This is the stationary plate against which a spring-applied holding brake squeezes its friction disc.

Take the plate's rubbing face and the shaft axis as datum. The disc's lining bears on it between 52 and 62 mm diameter, with 498 N. The plate rests on three spacers, 7 across, on radius 35 at 120°, and is held by M3 screws that run through them. A toothed hub, 29 across, turns in the middle and must pass through when the brake is fitted.

Ahead of the plate, a circuit board lies 5.7 mm from the rubbing face, so nothing may stand up there. Motor wires limit the radius to 44. The plate takes half of the braking torque, about 6 N m. Surroundings are dry, at up to about 100 °C. Yearly need: 10,000.

A flat ring with three holes is blanked from S235 strip. Both faces are then ground, since a wavy face would let the lining bear in patches and lose torque.

It is 3 thick, which leaves 2.7 to the board in front. The screws are countersunk: 6.8 across and 1.7 deep, with 1.3 mm of straight hole below, so that the heads don't reach toward the board.

The outside is 82. That leaves 2.6 mm of metal beyond the countersinks and stays 3 inside the wires. The hole is 36, so the hub passes with 3.5 all round, and the lining still runs wholly on steel.

Half the brake's torque is 6 / 0.035 / 3 = 57 N at each screw, which the clamped joint carries by friction.

The model, in CadQuery:

```python
"""Fixed plate. The countersunk face, toward the circuit board, lies on z = 0; the rubbing face is at z = 3."""

import cadquery as cq

CLEARANCE = {2.2: 2.5, 3: 3.4, 4: 4.5, 5: 5.5}
BRAKE_SCREW_R = 35
FIXED_D = 82
FIXED_T = 3
FIXED_HOLE = 36
COUNTERSINK_D = 6.8

plate = (
    cq.Workplane("XY")
    .circle(FIXED_D / 2)
    .circle(FIXED_HOLE / 2)
    .extrude(FIXED_T)
    .faces("<Z")
    .workplane(origin=(0, 0, 0))
    .polarArray(BRAKE_SCREW_R, 0, 360, 3)
    .cskHole(CLEARANCE[3], COUNTERSINK_D, 90)
)

result = plate
```
